This piece is the moving jaw of a vernier caliper. x starts at the closed measuring faces, y at the beam's lower guide edge.

1. Beam: 22 × 4.5 mm, edges chamfered 0.35 mm. Its scales lie 0.05 mm below 2.5 mm edge lands. Lines start 3.5 mm in from each edge, 1 mm and 1/16 inch apart, zero at x = 22. Read to 0.05 mm and 1/128 inch.
2. A 0.3 × 4 mm spring strip on the beam's top edge needs 0.3 mm of extra height and an end hold. An M4 thumb screw (x = 42, neck at y = 29.5) and M2.5 screws (x = 16.3, 67.7) press on it.
3. An M4 × 0.5 feed screw enters 6 mm from behind at y = -7.5. The next piece starts at x = 83.
4. The fixed jaw's face spans y = -24 to -90; the closed tips form a 10 mm cylinder, 10 mm long.
5. 10 N at y = -85; coolant; 45 HRC.
6. Only grinding after hardening. 2,000 yearly.

I make jaw and body in one piece of stainless 420, so no joint can shift between measuring face and vernier. It is laser-cut, milled, engraved and tapped soft, then hardened to 53 HRC and ground.

The body is 81 mm long, nearly filling the space before the next piece, because a long base limits rocking. Its channel is 4.53 mm thick, giving 0.03 mm of play, and open at both ends for cutter and wheel. The top wall starts at y = 22.6, with a recess at each end to hold the spring strip, and stops at 29, 0.5 mm under the thumb screw's neck.

Two lips reach 4 mm over the beam and carry the verniers: 20 divisions over 39 mm and 8 over 15/16 inch. A 20° bevel thins them to 0.2 mm at the edge, close to the scale.

A lug behind takes the feed screw in 7 mm of thread. Reliefs at jaw root and nib let the wheel run out; the nib keeps 8.5 mm of face.

CAD program (CadQuery, mm):

```python
"""Slider."""

from math import radians, sqrt, tan
import cadquery as cq

JAW_L, JAW_W = 90, 22
JAW_T = 3.8
TAPER_Y, TAPER_R, SHOULDER_W = -46.5, 50, 7
NIB_R, NIB_L = 5, 10  # ISO 3599 nibs for inside sizes, 10 across the pair
SHOULDER_Y = NIB_L - JAW_L
NOTCH = 1.5  # wheel run-out under the nib's shoulder
RELIEF_W, RELIEF_L, RELIEF_R = 1.5, 24, 1  # wheel run-out at each jaw's root
BEAM_W = 22
BEAM_T = 4.5
TOP_Y, FOOT_Y, LIP = 29, -11.5, 4
BODY_T, PLAY = 8, 0.03  # the channel is ground to the beam
CHANNEL_T = BEAM_T + PLAY
HOOK_RECESS, HOOK_W = 1, 4.25  # takes the gib's hook at each end of the top wall
SLIDER_L, BELLY_Y, ROOT_R = 81, -6.5, 2
STEP_Y, RAMP = -10.8, 1.9  # where the body ramps down to the jaw
LUG_L, LUG_R = 8, 40
BEVEL, LIP_EDGE = 20, 0.2  # vernier lips: angle, and thickness at the edge, which stands under 0.3 over the scale
SLIDER_X, SLIDER_END = RELIEF_W + SLIDER_L / 2, RELIEF_W + SLIDER_L
LUG_X = SLIDER_END - LUG_L
SWEEP_X = LUG_X - sqrt(LUG_R**2 - (LUG_R + FOOT_Y - BELLY_Y) ** 2)
FEED_Y = -7.5
FEED_D = 4
FEED_PITCH = 0.5
FEED_DRILL, FEED_TAP, FEED_HOLE = FEED_D - FEED_PITCH, 7, 8  # tap drill, depth of thread and of hole
GIB_T = 0.3
HOOK_R = 1
SLIDER_WAVES = 3
TIP_Y = BEAM_W + GIB_T
SLIDER_ROOF = TIP_Y + 0.3  # underside of the top wall
SET_D = 2.5
SET_XS = [SLIDER_X + way * (SLIDER_L / 2 - HOOK_RECESS - HOOK_R) * (1 - 1 / SLIDER_WAVES) for way in (-1, 1)]
LOCK_D = 4
INCH = 25.4
MM_VERNIER = (39 / 20, 20, {1: 2.2, 2: 3.4})
INCH_VERNIER = (INCH * 15 / 128, 8, {1: 2.2, 4: 3.4})
ZERO_X = 22
TICK_W, TICK_ANGLE = 0.1, 90  # engraved with a point and wiped black, not laser-marked
TICK_DEPTH = TICK_W / 2 / tan(radians(TICK_ANGLE / 2))


def tick_length(i, lengths):
    return max(length for every, length in lengths.items() if i % every == 0)


def ticks(scale, way):
    """The V-grooves of a scale: a row along x, each running from y = 0 up (way 1) or down (way -1)."""
    pitch, divisions, lengths = scale
    grooves = cq.Workplane("XZ")
    for i in range(divisions + 1):
        x = i * pitch
        grooves = (
            grooves.polyline([(x, -TICK_DEPTH), (x + TICK_W, TICK_DEPTH), (x - TICK_W, TICK_DEPTH)])
            .close()
            .extrude(-way * tick_length(i, lengths))
        )
    return grooves


def jaw_outline():
    """The moving jaw, up to the guide edge; the fixed jaw is its mirror image."""
    return (
        cq.Workplane("XY")
        .moveTo(JAW_W, TAPER_Y)
        .lineTo(JAW_W, 0)
        .lineTo(RELIEF_W, 0)
        .lineTo(RELIEF_W, RELIEF_R - RELIEF_L)
        .radiusArc((RELIEF_W - RELIEF_R, -RELIEF_L), RELIEF_R)
        .lineTo(0, -RELIEF_L)
        .lineTo(0, -JAW_L)
        .lineTo(NIB_R, -JAW_L)
        .lineTo(NIB_R, SHOULDER_Y - NOTCH)
        .threePointArc((NIB_R - NOTCH / 2, SHOULDER_Y - NOTCH / 2), (NIB_R, SHOULDER_Y))
        .lineTo(SHOULDER_W, SHOULDER_Y)
        .radiusArc((JAW_W, TAPER_Y), TAPER_R)
        .close()
    )


def nib_ring():
    """What the wheel takes off round the nibs."""
    return (
        cq.Workplane("XZ", origin=(0, -JAW_L, 0))
        .circle(2 * NIB_R)
        .circle(NIB_R)
        .extrude(-(NIB_L - NOTCH / 2))
    )


def channel(length, roof):
    """The T-slot for beam and gib, with a recess for a hook at each end of the top wall."""
    wall = (
        cq.Workplane("XY")
        .box(length - 2 * HOOK_RECESS, TOP_Y, BODY_T, centered=(True, False, True))
        .edges("|Z")
        .fillet(HOOK_R)
        .translate((0, roof, 0))
    )
    hooks = cq.Workplane("XY").box(length, TOP_Y, HOOK_W, centered=(True, False, True)).cut(wall)
    window = (
        cq.Workplane("XY")
        .center(0, BEAM_W / 2)
        .rect(length, BEAM_W - 2 * LIP)
        .extrude(BODY_T / 2)
    )
    return (
        cq.Workplane("XY")
        .box(length, roof, CHANNEL_T, centered=(True, False, True))
        .union(hooks)
        .union(window)
    )


def lip_place(way):
    """The vernier's zero on the edge of the lower (way -1) or upper (way 1) lip, with z square to the bevel."""
    zero = cq.Vector(ZERO_X, BEAM_W / 2 + way * (BEAM_W / 2 - LIP), CHANNEL_T / 2 + LIP_EDGE)
    return cq.Location(zero, cq.Vector(1, 0, 0), way * BEVEL)


def slider_outline():
    """The slider's body, with the thumb lug that anchors the feed screw."""
    return (
        cq.Workplane("XY")
        .moveTo(JAW_W, STEP_Y)
        .lineTo(RELIEF_W, STEP_Y)
        .lineTo(RELIEF_W, TOP_Y)
        .lineTo(SLIDER_END, TOP_Y)
        .lineTo(SLIDER_END, FOOT_Y)
        .lineTo(LUG_X, FOOT_Y)
        .radiusArc((SWEEP_X, BELLY_Y), -LUG_R)
        .lineTo(JAW_W + ROOT_R, BELLY_Y)
        .radiusArc((JAW_W, BELLY_Y - ROOT_R), -ROOT_R)
        .close()
    )


slider = (
    slider_outline()
    .extrude(BODY_T / 2, both=True)
    .edges("|X")
    .filter(lambda e: abs(e.Center().y - STEP_Y) < 1e-3)
    .chamfer(RAMP)
)
slider = slider.union(jaw_outline().extrude(JAW_T / 2, both=True))
slider = slider.cut(nib_ring())
slider = slider.cut(channel(SLIDER_L, SLIDER_ROOF).translate((SLIDER_X, 0, 0)))

for way, vernier in ((-1, MM_VERNIER), (1, INCH_VERNIER)):
    bevel = (
        cq.Workplane("XY")
        .box(SLIDER_L, 2 * LIP, LIP, centered=(True, True, False))
        .translate((SLIDER_X - ZERO_X, way * LIP / 2, 0))
    )
    slider = slider.cut(cq.Workplane(obj=bevel.val().moved(lip_place(way))))
    slider = slider.cut(cq.Workplane(obj=ticks(vernier, way).val().moved(lip_place(way))))

top = cq.Workplane("XZ", origin=(0, TOP_Y, 0))
slider = slider.cut(top.pushPoints([(SLIDER_X, 0)]).circle(LOCK_D / 2).extrude(TOP_Y - SLIDER_ROOF))

top = cq.Workplane("XZ", origin=(0, TOP_Y, 0))
slider = slider.cut(top.pushPoints([(x, 0) for x in SET_XS]).circle(SET_D / 2).extrude(TOP_Y - SLIDER_ROOF))

for diameter, depth in ((FEED_D, FEED_TAP), (FEED_DRILL, FEED_HOLE)):
    slider = slider.cut(
        cq.Workplane("YZ", origin=(SLIDER_END, FEED_Y, 0)).circle(diameter / 2).extrude(-depth)
    )

result = slider
```
